A drive shaft leaves the air chamber of a bellows pump through a stepped bore with a seal ring at its bottom. The part wanted here pushes the seal home, closes its groove and fills the bore above it. Depths are from the outer face of the wall.

- Bore: 26 mm across to a depth of 3.5 mm, then 19.5 mm. A 1.3 mm deep chamfer leads into the smaller bore.
- The seal's groove lies between 6.5 and 9.7 mm.
- A steel plate with a 14 mm hole is screwed over the bore at depth 0.
- Shaft: 11.98 mm, ground, 183 strokes of 21 mm a minute, without lubricant. Separate bushes guide the linkage and take its side load.
- Air at 0.5 MPa pushes the seal outward.
- The pump's liquid reaches 180 °C, and some of that heat arrives here.
- Yearly need: 1,600.

Because other bushes take the side load, this one needs no filler for wear. Plain PTFE will do: it runs dry and won't score the ground shaft if they touch.

The air's thrust on the seal is 0.5 x 186 mm² = 93 N. The bush passes it to the steel plate, at only about 0.5 MPa on its nose.

It is 6.5 mm long, the depth from the wall's face to the groove, so the plate holds it on the step in the bore. The nose is 19.45 mm across and 3 mm long. The chamfer takes up 1.3 mm of that, and the other 1.7 mm fits in the straight bore and closes the groove. The body is 25.95 mm across. Both diameters have 0.05 mm of play, so the bush pushes in by hand.

The hole is 12.2 mm, since PTFE held in a metal bore closes in on the shaft when it warms. All diameters are turned in one chucking, which keeps the hole central.

CAD program (build123d, mm):

```python
"""Shaft bush. Its nose pushes the seal home and closes the gland.

z = 0 is the nose's end, 6.5 mm below the wall's outer face, and z points outward to the steel plate.
Sizes named _AT are measured along the shaft from the pump's middle.
"""

from build123d import *

RUN = 0.05
BOSS_AT = 123.2
SHAFT_D = 12
SEAL_AT = 113.5
SEAL_BORE = 19.5
SEAL_W = 3.2
BUSH_D, BUSH_NOSE, BUSH_BORE = 26, 3, SHAFT_D + 0.2  # PTFE closes in when hot
BUSH_AT = SEAL_AT + SEAL_W
BUSH_L = BOSS_AT - BUSH_AT
UP = (Align.CENTER, Align.CENTER, Align.MIN)

with BuildPart() as bush:
    Cylinder((SEAL_BORE - RUN) / 2, BUSH_L, align=UP)
    with Locations((0, 0, BUSH_NOSE)):
        Cylinder((BUSH_D - RUN) / 2, BUSH_L - BUSH_NOSE, align=UP)
    Hole(BUSH_BORE / 2)

result = bush.part
```
